Two motors in a welding robot's forearm are reached through an opening 383 mm long and 100 mm wide at its narrowest, and need a lid that keeps out grinding dust and stands up to spatter and knocks. From the rear end of that length, eight M4 threads lie at 15, 140, 265 and 390 mm, each 55.6 mm either side of the middle; the lid lies in a recess 10 mm deep that runs from −13 to 417 mm, on a 1.5 mm foam gasket to be squeezed to 1 mm, and motor leads lie up to 1.5 mm below the gasket's seat. The forearm's sides slope in from 60 mm off the middle at the recess's floor to 51 mm at its outer face, and the lid should carry that line on; 1,500 a year.

With 1 mm taken by the gasket, 9 mm is left for a lid that ends flush with the forearm. A solid plate of that thickness would be needlessly heavy far out on the arm, so the inside has two pockets, 4 mm deep, with a rib of about 9 mm between them. That leaves a 5 mm skin and also gives the leads more room.

A356 cast in a metal die gives the sloping sides and the pockets in one step. The pockets have 5° of draft and 10 mm corners. Only the gasket face is milled, then the holes are drilled.

The lid is 428 mm long in the 430 mm recess and slopes from 60 to 52 mm off the middle. Its ends stay as cast, and a casting from a metal die varies by about ±1 mm over this length. A lid of 429.5 mm would have only 0.5 mm of play, so some would not go in; at 428 mm even the longest has 1 mm. The holes are set out from the lid's middle, which shares the play between both ends. Its eight 4.5 mm holes are counterbored 10 mm wide and 6 mm deep, which keeps the M4 heads 2 mm below the outer face and leaves 3 mm under them. The counterbores break into the sloping sides, so the heads stand up to 5 mm out of them. A flat rim 13 to 15 mm wide runs all round and presses on the gasket. Nothing on the lid stops it at 1 mm, and fully tightened screws would crush the foam. Each screw is therefore turned only 0.5 mm further once the lid touches the gasket, about 0.7 of a turn at M4's 0.7 mm pitch, and is held there by threadlocker.

CAD program (build123d, mm):

```python
"""Motor cover.

The opening's rear end is at x = 405 and its middle at z = 0. The gasket's seat is at y = -106, and -Y looks out of the forearm.
"""

import math
from collections import namedtuple
from build123d import *

Cut = namedtuple("Cut", "kind face top floor size spots through cored", defaults=(((0, 0),), False, 0))


def grid(us, vs):
    return [(u, v) for u in us for v in vs]


def oblong(u0, u1, v0, v1, r=0):
    return [(u0, v0, r), (u1, v0, r), (u1, v1, r), (u0, v1, r)]


DRAFT = 1.2
LEAD_IN = 0.5
PITCH = {3: 0.5, 4: 0.7, 5: 0.8, 6: 1, 8: 1.25, 10: 1.5, 12: 1.75, 14: 2, 16: 2}
CLEAR = {3: 3.4, 4: 4.5, 5: 5.5, 6: 6.6, 8: 9, 10: 11, 12: 13.5, 16: 18}
PORT_PITCH = {10: 1, 16: 1.5}  # DIN 908 plugs M10 x 1, oil sight glasses M16 x 1.5
COVER_Y = -106
SIDE_Y = -116
MOTOR_COVER_X = (392, 822)
MOTOR_COVER_SCREWS = grid((420, 545, 670, 795), (-55.6, 55.6))
MOTOR_COVER_Y = COVER_Y - 1  # it squeezes the gasket by a third: each screw is turned 0.7 of a turn after the lid touches it
MOTOR_COVER_CUTS = [Cut("face", "+Y", MOTOR_COVER_Y + 3, MOTOR_COVER_Y, (*MOTOR_COVER_X, -66, 66)),
                    Cut("drill", "+Y", MOTOR_COVER_Y, SIDE_Y, CLEAR[4], MOTOR_COVER_SCREWS, True),
                    Cut("sink", "-Y", SIDE_Y, COVER_Y - 4, 10, MOTOR_COVER_SCREWS)]
WAYS = {sign + axis: Vector(*(s * (axis == a) for a in "XYZ")) for axis in "XYZ" for sign, s in (("+", 1), ("-", -1))}
ADD = Mode.ADD
CUT = Mode.SUBTRACT


def point(axis, level, spot=(0, 0)):
    u, v = spot[:2]
    return Vector(*{"X": (level, u, v), "Y": (u, level, v), "Z": (u, v, level)}[axis[-1]])


def at(face, level=0, spot=(0, 0), turn=0):
    """A place on a face: its z looks out of that face."""
    return Location(Plane(point(face, level, spot), WAYS["+Y" if face[1] == "X" else "+X"], WAYS[face])) * Rot(0, 0, turn)


def roundings(corners):
    """Each corner (u, v, radius) as one point, or as the start, middle and end of its arc."""
    out = []
    for before, corner, after in zip([corners[-1], *corners], corners, [*corners[1:], corners[0]]):
        p, radius = Vector(*corner[:2]), corner[2] if len(corner) > 2 else 0
        a, b = (Vector(*before[:2]) - p).normalized(), (Vector(*after[:2]) - p).normalized()
        half = math.acos(max(-1, min(1, a.dot(b)))) / 2
        arc = [p + a * radius / math.tan(half), p + (a + b).normalized() * radius * (1 / math.sin(half) - 1), p + b * radius / math.tan(half)] if radius else [p]
        out.append([(q.X, q.Y) for q in arc])
    return out


def sketch(axis, level, corners):
    """An outline of lines and corner arcs, across an axis."""
    runs = [[point(axis, level, q) for q in run] for run in roundings(corners)]
    edges = []
    for run, following in zip(runs, [*runs[1:], runs[0]]):
        edges += [Edge.make_three_point_arc(*run)] if len(run) == 3 else []
        edges.append(Edge.make_line(run[-1], following[0]))
    return Face(Wire(edges))


def inset(corners, by):
    """The outline moved inward all round."""
    flat = [Vector(*c[:2]) for c in corners]
    hand = math.copysign(1, sum(a.cross(b).Z for a, b in zip(flat, [*flat[1:], flat[0]])))
    out = []
    for before, p, after, corner in zip([flat[-1], *flat], flat, [*flat[1:], flat[0]], corners):
        a, b = (p - before).normalized(), (after - p).normalized()
        q = p + Vector(-a.Y - b.Y, a.X + b.X) * hand * by / (1 + a.dot(b))
        radius = corner[2] if len(corner) > 2 else 0
        out.append((q.X, q.Y, radius and max(radius - by * math.copysign(1, a.cross(b).Z * hand), 1)))
    return out


def slab(axis, start, end, corners, mode=ADD):
    extrude(sketch(axis, start, corners), amount=end - start, dir=WAYS["+" + axis], mode=mode)


def drawn(axis, parting, ends, corners, edge=0, mode=ADD, draft=DRAFT):
    """A cast body: the outline at the parting, drafted toward each end, where its edge is broken."""
    slope, rows = math.tan(math.radians(draft)), [(parting, 0)]
    for end in ends:
        deep = abs(end - parting)
        rows += [(end, deep * slope + edge)] + [(end - math.copysign(edge, end - parting), (deep - edge) * slope)] * bool(edge)
    loft([sketch(axis, level, inset(corners, by)) for level, by in sorted(rows)], ruled=True, mode=mode)


def pitch_of(cut):
    return (PORT_PITCH if cut.kind == "port" else PITCH)[cut.size]


def hole_profile(cut):
    """The (radius, z) line of a round cut, down from the face that it starts in."""
    deep, r = abs(cut.top - cut.floor), cut.size / 2
    if cut.kind == "countersunk":  # for ISO 10642
        return [(0, 1), (2.24 * r, 1), (2.24 * r, 0), (CLEAR[cut.size] / 2, CLEAR[cut.size] / 2 - 2.24 * r), (CLEAR[cut.size] / 2, -deep), (0, -deep)]
    mouth = [(0, 0.2), (r + LEAD_IN, 0.2), (r + LEAD_IN, 0), (r, -LEAD_IN)] if cut.kind in ("seat", "ream") else [(0, 0.2), (r, 0.2)]
    if cut.kind in ("tap", "port") and not cut.through:
        core = r - pitch_of(cut) / 2
        thread, drilled = (12, deep) if cut.kind == "port" else (deep, deep + 2.5 * PITCH[cut.size])
        return [*mouth, (r, -thread), (core, -thread), (core, -drilled), (0, -drilled - core * math.tan(math.radians(20)))]
    return [*mouth, (r, -deep), (0, -deep)]


def slot_floor(cut):
    """What an end mill sweeps from the first spot to the second."""
    start, end = [point(cut.face, cut.floor, spot) for spot in cut.spots]
    with BuildSketch(Plane((start + end) / 2, end - start, WAYS[cut.face])) as floor:
        SlotCenterToCenter((end - start).length, cut.size)
    return floor.sketch


def machine(cuts):
    """Faces, pockets, slots, seats and holes, in the order in which they are cut."""
    for cut in cuts:
        if cut.kind in ("face", "pocket", "slit"):
            slab(cut.face[1], cut.floor, cut.top + math.copysign(0.2, cut.top - cut.floor) * (cut.kind != "slit"), oblong(*cut.size), CUT)
        elif cut.kind == "slot":
            extrude(slot_floor(cut), amount=abs(cut.top - cut.floor) + 0.2, dir=WAYS[cut.face], mode=CUT)
        else:
            hole = revolve(sketch("Y", 0, hole_profile(cut)), Axis.Z, mode=Mode.PRIVATE)
            add([at(cut.face, cut.top, spot) * hole for spot in cut.spots], mode=CUT)


def motor_cover_casting():
    """It ends 1 short of the recess at each end, as its length varies by 1 either way."""
    x0, x1 = MOTOR_COVER_X
    with BuildPart() as cover:
        loft([sketch("Y", y, oblong(x0 + end, x1 - end, -z, z, 3)) for y, end, z in ((MOTOR_COVER_Y + 1.5, 0.91, 60.35), (COVER_Y - 2, 1.06, 60.2), (SIDE_Y, 1.46, 52))], ruled=True)
    return cover.part


def motor_cover_room():
    x0, x1 = MOTOR_COVER_X
    with BuildPart() as room:
        for start, end in ((x0 + 14, (x0 + x1) / 2 - 4), ((x0 + x1) / 2 + 4, x1 - 14)):
            drawn("Y", COVER_Y + 3, [SIDE_Y + 5], oblong(start, end, -46, 46, 10), edge=2, draft=5)
    return room.part


casting = motor_cover_casting()
cuts = MOTOR_COVER_CUTS
room = motor_cover_room()

with BuildPart() as piece:
    add(casting)
    if room:
        add(room, mode=CUT)
    machine(cuts)

result = piece.part
```
